A battery of 4 kg, up to 160 long and 135 mm wide, is strapped to a tray that slides into a spraying aircraft from behind. 300 trays a year.

Datum: the rails' aft ends, midway between them, y forward.
- The rails are 180 mm long. Their inner edges stand 154 mm apart, with grooves 2.5 mm high and 6 mm deep. They sit on a plastic tank that moves a little with heat. The grooves' floors lie 3.5 mm above it, and run on aft of the rails' ends as shelves 19 mm long.
- A bought spring plunger with a 6 mm press-in seat locks the tray. Its pin drops into a slot in the shelf at x = ±83.5, y = -6, on either side.
- The straps are 20 mm wide, and packs differ in length and width.
- Flight doubles the battery's weight to 80 N.
- It is drawn by hand, often with wet gloves.

The grooves are 2.5 mm high, so 2 mm sheet slides in them freely. The tray is laser-cut from 6061-T6, tumbled to break its edges for the hands, and anodised.

It is 164 mm wide, which leaves 1 mm a side in the grooves for the tank's movement. The front corners are cut back by 4 mm to lead it in. At the back, ears 180 mm across stop against the rails' ends. Each has a 6 mm seat, so the plunger goes on either side.

Four rows of 22 slots, 21 x 3 mm, take 20 mm straps wherever the pack's edges fall. Of six larger holes near the back, the middle two, 24 x 13 mm, take a fingertip.

The slots weaken the sheet. A narrow pack bears near the middle. With all 80 N there, the moment is 80 x 154 / 4 = 3,080 N mm. About 82 mm of width is left at the worst column, which gives some 56 MPa at most, while 6061-T6 yields at about 240 MPa.

The model, in CadQuery:

```python
"""Battery tray. The rails' aft ends lie at y = -142."""

import cadquery as cq

SHEET = 2
RAIL_X = 77
RAIL_Y = -52
RAIL_L = 180
RAIL_W = 13
RAIL_GROOVE_DEPTH = 6
TRAY_PLAY = 1  # a side: the rails sit on a moulded tank, which also grows in the sun
LATCH_SEAT_D = 6
TRAY_W, TRAY_FRONT, TRAY_EAR_D, TRAY_NOSE = 2 * (RAIL_X + RAIL_GROOVE_DEPTH - TRAY_PLAY), 25, 12, 4
TRAY_STOP = RAIL_Y - RAIL_L / 2
TRAY_PIN_X, TRAY_PIN_Y = RAIL_X + RAIL_W / 2, TRAY_STOP - TRAY_EAR_D / 2
TRAY_ROWS, TRAY_SLOT_L, TRAY_SLOT_W = (10, -30, -70, -110), 21, 3
TRAY_COLUMNS = [side * x for side in (1, -1) for x in (3.3, *(13 + 6.3 * i for i in range(9)), 72.5)]
TRAY_GRIPS, TRAY_GRIP_Y = [(17, 24, 13), (42, 16, 8), (62, 16, 8)], -138  # x, length, width

tray = (
    cq.Workplane("XY", origin=(0, TRAY_STOP, 0))
    .box(TRAY_W, TRAY_FRONT - TRAY_STOP, SHEET, centered=(True, False, False))
    .edges("|Z and >Y")
    .chamfer(TRAY_NOSE)  # leads it in sideways
)

# ears that stop against the rails' ends; either takes the latch
ears = (
    cq.Workplane("XY", origin=(0, TRAY_PIN_Y, 0))
    .box(2 * (RAIL_X + RAIL_W), TRAY_EAR_D, SHEET, centered=(True, True, False))
    .edges("|Z")
    .fillet(2)
)
latch_seats = (
    cq.Workplane("XY")
    .pushPoints([(-TRAY_PIN_X, TRAY_PIN_Y), (TRAY_PIN_X, TRAY_PIN_Y)])
    .circle(LATCH_SEAT_D / 2)
    .extrude(SHEET)
)
tray = tray.union(ears).cut(latch_seats)

slots = (
    cq.Workplane("XY")
    .pushPoints([(x, y) for y in TRAY_ROWS for x in TRAY_COLUMNS])
    .slot2D(TRAY_SLOT_L, TRAY_SLOT_W, 90)
    .extrude(SHEET)
)
tray = tray.cut(slots)

for x, length, width in TRAY_GRIPS:
    grips = (
        cq.Workplane("XY")
        .pushPoints([(x, TRAY_GRIP_Y), (-x, TRAY_GRIP_Y)])
        .slot2D(length, width)
        .extrude(SHEET)
    )
    tray = tray.cut(grips)

result = tray
```
